Wanted: the hand screw of a tube clamp that throttles flow, and so sets a filter's pressure. One in each instrument, 60 a year.

It works in a plastic body with an M10 x 0.75 thread, 10 mm long from the body's front face. Taking that face as zero, a fixed anvil lies 19 mm behind it, and a silicone tube of 8 mm with 1.6 mm walls lies on the anvil. Turned right in, the screw must stop by itself with 3 mm left between its nose and the anvil. It is backed off 4.5 mm for free flow.

The body is 16 mm high at the screw. Fingers turn it, wet or gloved, against up to 50 N, in small steps while liquid flows. The nose must not cut the tube.

The stop decides the length: 19 - 3 = 16 mm from the knob's underside to the nose. The knob itself lands on the body, so no extra stop is needed.

Open to shut is 4.5 / 0.75 = 6 turns, and a tenth of a turn moves the nose by 0.075 mm. That is fine enough to trim pressure under flow.

The nose is 8.6 mm across, under the thread's core, so it passes the body. Its edge has a 0.8 mm chamfer to spare the tube. A relief of the same diameter, 2 mm long under the knob, lets the knob seat fully.

At 50 N the thread, with its flanks at 30°, takes about 50 x (0.12 + 0.2 x 4.8 / cos 30°) = 61 N mm. On a 15 mm knob that is some 8 N at the rim, before the nose's rub on the tube, and knurling gives wet gloves a grip. The knob stays within the body's 16 mm. It is all turned from one acetal bar.

CAD program (OpenSCAD, mm):

```openscad
// Valve screw. Its nose, at Z = 0, throttles the flow and so sets the filter's pressure; the knob is to be knurled, which isn't drawn.

$fn = 96;
eps = 0.01;

TUBE_D = 8;
VALVE_REACH = 15;
KNOB_D = 15;
KNOB_H = 7;
KNOB_DISH = [8, 0.8];
VALVE_THREAD = 10;
VALVE_NOSE = [8.6, 3];
VALVE_RELIEF = 2;
VALVE_SHUT = 3;
VALVE_STEM = VALVE_REACH + TUBE_D / 2 - VALVE_SHUT;

NOSE_SIDE = VALVE_NOSE[0] / 2;
VALVE_SIDE = VALVE_THREAD / 2;
KNOB_TOP = VALVE_STEM + KNOB_H;

// Half section: radius and height.
VALVE_PROFILE = [
    [0, 0],
    [NOSE_SIDE - 0.8, 0],
    [NOSE_SIDE, 0.8],
    [NOSE_SIDE, VALVE_NOSE[1]],
    [VALVE_SIDE, VALVE_NOSE[1] + VALVE_SIDE - NOSE_SIDE],
    [VALVE_SIDE, VALVE_STEM - VALVE_RELIEF],
    [NOSE_SIDE, VALVE_STEM - VALVE_RELIEF],
    [NOSE_SIDE, VALVE_STEM],
    [KNOB_D / 2, VALVE_STEM],
    [KNOB_D / 2, KNOB_TOP - 1],
    [KNOB_D / 2 - 1, KNOB_TOP],
    [0, KNOB_TOP],
];

module knob() {
    difference() {
        rotate_extrude() polygon(VALVE_PROFILE);
        translate([0, 0, KNOB_TOP - KNOB_DISH[1]])
            cylinder(d = KNOB_DISH[0], h = KNOB_DISH[1] + eps);
    }
}

knob();
```
